An inductive switch tells a gripper's controller that the jaws have closed on nothing. It does so by losing sight of a steel target on the jaw. This part makes the gap in that target.

- It sits on an M2.5 steel screw. Datum: the face of the plate on the jaw's end, which has a 2.6 mm hole.
- A steel collar follows outwards. The collar must start 4.2 mm from the datum.
- The switch is 4 mm in diameter and looks at the screw from the side, its face 2.5 mm from the screw's axis. With the jaws fully closed its centre is 3.3 mm from the datum, and it must then see nothing.
- It detects steel at 0.8 mm and aluminium at 0.3 mm.
- The screw clamps the stack with up to 1 kN.
- 2,000 a year, dry indoor air.

The switch reacts to aluminium at 0.3 mm but to steel at 0.8 mm, so aluminium can come closer unseen. The sleeve is turned from bar and anodised.

Its neck is 3.5 mm in diameter, so its surface lies 2.5 − 1.75 = 0.75 mm from the switch. That is well beyond 0.3 mm; a steel neck of the same size would be seen.

The neck is 3 mm long and ends at 4.2 mm, where the collar begins. A 4.8 mm flange, 1.2 mm thick, spreads the clamping force on the plate. It ends before the switch's edge at 1.3 mm.

The switch's other edge is at 5.3 mm, so the collar still covers the outer 1.1 mm of its face. The collar is 4.5 mm in diameter and passes 2.5 − 2.25 = 0.25 mm away. Its end is 0.9 mm past the switch's centre, but the neck's distance alone does not prove that the switch lets go there. Try it with the chosen switch before the batch is turned. If it still sees the collar, a start at 4.2 mm can't stand beside a switch that sees nothing. The neck must then grow by up to 1.1 mm and the collar shrink by as much, which puts the collar's start at up to 5.3 mm. The switch also lets go that much earlier in the closing, so settle the new start with whoever set the 4.2 mm.

With a 2.6 mm bore the neck's wall is only 0.45 mm. Its section is 4.3 mm², so 1 kN gives about 230 MPa. That decides for 7075-T6 over a softer alloy.

The model, in OpenSCAD:

```openscad
// Target sleeve.

$fn = 96;

spacer_d = 4.8;  // the flange
spacer_t = 1.2;
neck_d = 3.5;
neck_l = 3;
sleeve_bore = 2.6;
eps = 0.01;

module sleeve() {
    difference() {
        union() {
            cylinder(d = spacer_d, h = spacer_t);
            cylinder(d = neck_d, h = spacer_t + neck_l);
        }
        translate([0, 0, -eps])
            cylinder(d = sleeve_bore, h = spacer_t + neck_l + 2 * eps);
    }
}

sleeve();
```
